Operators set our wire feeder with work gloves on, in dusty shops. Its panel needs five square push keys, so 2,000 a year.

The panel is 1.5 mm steel with a 0.5 mm film on its outer face. Steel and film have the same opening for each key, 20.6 mm square with corners of 3.3 mm radius. The openings' centres are at least 37 mm apart. A circuit board lies 8 mm behind the steel's outer face and carries a small switch under the middle of each opening. The switch is fully pressed when its button is 4.7 mm above the board, and the key should get it there in about 0.55 mm of travel.

Nothing else holds the key or brings it back. It is laid in from behind before the board is screwed on, and must then stay in place, return by itself and keep dust off the switch.

Cap, return spring and dust seal can be one piece if it is elastic, so I have the key pressed in silicone.

The cap is 20 mm square, with 0.3 mm of play a side in its opening. It stands 1.1 mm above the film and is still 0.55 proud when pressed, so a gloved finger can push it home. Its upper edge is rounded by 1 mm.

A skirt 25 mm square and 6.5 mm high spans the space between steel and board. It is 2.2 mm wider than the opening on each side, so the key cannot come out. Between cap and skirt a web 0.5 mm thick and 1.5 mm wide flexes, returns the cap and closes the opening to dust.

Under the middle a 5 mm plunger ends 5.25 mm above the board; 0.55 mm of travel brings it to the 4.7 that the switch needs. The skirt is open toward the board, so the mould can part at its rim.

CAD program (OpenSCAD, mm):

```openscad
// Key.

$fn = 96;
eps = 0.01;

T = 1.5;
PAD_T = 0.5;
KEY = [20, 20];
KEY_CORNER = 3;
KEY_PROUD = 1.1;
KEY_ROUND = 1;
KEY_SKIRT = 2.5;
KEY_WEB = 0.5;
KEY_PLUNGER = [5, 0.75];  // diameter, length
BOARD_DEEP = 8;

// The key's outline, grown by a rim all round.
module outline(w, h, rim = 0) {
    offset(r = KEY_CORNER + rim)
        square([w - 2 * KEY_CORNER, h - 2 * KEY_CORNER], center = true);
}

// A round post with its top edge filleted.
module post(r, z0, z1, round) {
    rotate_extrude()
        hull() {
            translate([0, z0]) square([r, z1 - round - z0]);
            translate([0, z0]) square([r - round, z1 - z0]);
            translate([r - round, z1 - round]) circle(round);
        }
}

module cap(w, h) {
    hull()
        for (x = [-1, 1], y = [-1, 1])
            translate([x * (w / 2 - KEY_CORNER), y * (h / 2 - KEY_CORNER), 0])
                post(KEY_CORNER, -T - eps, PAD_T + KEY_PROUD, KEY_ROUND);
}

module skirt(w, h) {
    difference() {
        translate([0, 0, -BOARD_DEEP])
            linear_extrude(BOARD_DEEP - T)
                outline(w, h, KEY_SKIRT);
        translate([0, 0, -BOARD_DEEP - eps])
            linear_extrude(BOARD_DEEP - T - KEY_WEB + eps)
                outline(w, h, KEY_SKIRT - 1);
    }
}

module key(w, h) {
    union() {
        cap(w, h);
        skirt(w, h);
        translate([0, 0, -T - KEY_WEB - KEY_PLUNGER[1]])
            cylinder(d = KEY_PLUNGER[0], h = KEY_PLUNGER[1] + eps);
    }
}

key(KEY[0], KEY[1]);
```
